- Job: stiffen the foot of the two posts that carry a manipulator's lifting arm, where they are welded to a slewing base plate.
- Datum: slew axis, top of the 25 mm base plate; x along the arm.
- Posts: 200 × 80 mm tubes, 6 mm wall, long side along x, inner faces at y = ±115.
- The plate is held by M16 screws on a 160 mm circle. The nearest heads, 24 mm across, are centred at x = ±74, y = ±31.
- Swinging lugs pass between the posts within y = ±37. A 70 mm hub crosses at x = 0, 185 mm up.
- Load: 18 kN m overturning, 9 kN m per post, or about 45 kN of pull at the post's rear edge over its 200 mm length.
- Indoors. Two per post, centred at x = ±80, 240 a year.

The post pulls up at y = 115, but the screws hold the plate down further in. Without a rib between them, the base plate bends beside the weld. The gusset therefore stands on the post's inner face and points at the screws.

It is laser-cut from 8 mm S355, which welds to post and plate without special care. The foot is 60 mm long and ends at y = 55, about 12 mm from the nearest screw head, and outside the swinging lugs. The height is 240 mm. The sloping edge narrows the rib to 6 mm at the top, so its stiffness fades out instead of ending in a hard step on the 6 mm wall.

The inner corner is cut off by 8 mm to clear the weld between post and plate. A 10 mm upright edge at the toe gives the weld something to run round. The outline is flat and has no hand, so one part serves all four places.

The model, in CadQuery:

```python
"""Post gusset, drawn flat.

The origin is the corner where the post's inner face meets the top of the base plate.
x runs inward from the post (the brief's y), y is up, and z goes through the thickness.
"""

import cadquery as cq

POST_GUSSET = (60, 240, 8)


def make_post_gusset():
    wide, high, thick = POST_GUSSET
    return (
        cq.Workplane("XY")
        .polyline([(8, 0), (wide, 0), (wide, 10), (6, high), (0, high), (0, 8)])
        .close()
        .extrude(thick)
    )


result = make_post_gusset()
```
